- Two of these, 10.6 mm apart, form the frame of a powered cargo hook on a drone's rope.
- Datum: the jaw's pivot; z up.
- Rope pin: 8 mm, at z = 104. A second 8 mm pin at z = 36 keeps the spacing. Both are pressed in.
- Jaw: 10 mm thick, on a 10 mm shaft that turns in the plates. Its throat is centred 46 mm below the pivot, 13 mm in radius. The shut lip's tip is 22 mm to one side, 48 mm below the pivot.
- A 5 mm locking bolt crosses at z = 16.
- Gearmotor and solenoid: M3 screws at ±9 mm, z = 20. Circuit board: M3 screws at z = 29 and 83.
- A charging coil rests on top at z = 115. Inside the hook's body there is a slot 29.2 mm wide, which ends 11 mm below the pivot.
- Load: 80 kg at 1.84 g, 1,440 N on the pair.
- Rain runs through. 4,000 a year.

Rope pin and jaw shaft lie on one line, so a straight strap between them carries the load in plain tension. It is 28 mm wide, to slide into the body's slot. 304 stainless stands the rain without a coat that the moving jaw would rub off.

Laser-cut 3.04 mm sheet is ample. Each plate takes 720 N, which is 13 MPa beside the 10 mm pivot hole and 24 MPa of bearing in it. That thickness also gives the M3 screws six turns of thread, so motor, solenoid and board need no nuts.

Below the pivot the strap ends, to leave the throat free, and a toe goes on down at one side. It covers the shut lip's tip from both faces, so a sling can't slip out between lip and frame.

Pin, shaft and bolt holes are reamed. The layout is the same for both plates, so one piece serves left and right.

The part in FreeCAD (millimetres):

```python
"""Hook plate. Carries the rope pin and the jaw; its toe closes the hook's mouth.
The origin lies 104 mm below the jaw's pivot; here y points up the hook, and z goes through the plate's thickness."""

import FreeCAD as App
import Part
from FreeCAD import Vector

SIDES = (1, -1)
PIN_FIT = 0.03  # a dowel's hole is reamed so much over to slide, or under to press

HOOK_PIVOT = 104
JAW_BOLT = 5
JAW_BOLT_ARM = 16
HOOK_PLATE_T = 3.04
HOOK_PINS = (208, 140)
HOOK_BOARD_Z = 160
HOOK_BOARD_HOLES = 54

HOOK_MOTOR_SCREWS = [(s * 9, HOOK_PIVOT + 20) for s in SIDES]
HOOK_PLATE_POINTS = [(-14, HOOK_PINS[0] + 11), (14, HOOK_PINS[0] + 11), (14, 88), (-4, 84), (-12.5, 72), (-12.5, 48), (-23, 48), (-23, 84), (-14, 92)]
JAW_BOLT_Z = HOOK_PIVOT + JAW_BOLT_ARM
# x, y, diameter; the M3 holes have their thread's outer diameter
HOOK_PLATE_HOLES = [
    *((0, y, 8 - PIN_FIT) for y in HOOK_PINS),
    (0, HOOK_PIVOT, 10),
    *((x, y, 3) for x, y in HOOK_MOTOR_SCREWS),
    (0, JAW_BOLT_Z, JAW_BOLT + PIN_FIT),
    *((0, HOOK_BOARD_Z + s * HOOK_BOARD_HOLES / 2, 3) for s in SIDES),
]

points = [Vector(x, y, 0) for x, y in HOOK_PLATE_POINTS]
profile = Part.Face(Part.makePolygon(points + points[:1]))
plate = profile.extrude(Vector(0, 0, HOOK_PLATE_T))
corners = [e for e in plate.Edges if abs(e.BoundBox.ZLength - HOOK_PLATE_T) < 0.01]
plate = plate.makeFillet(3, corners)

holes = [Part.makeCylinder(d / 2, HOOK_PLATE_T + 2, Vector(x, y, -1)) for x, y, d in HOOK_PLATE_HOLES]
result = plate.cut(Part.makeCompound(holes))
Part.show(result)
```
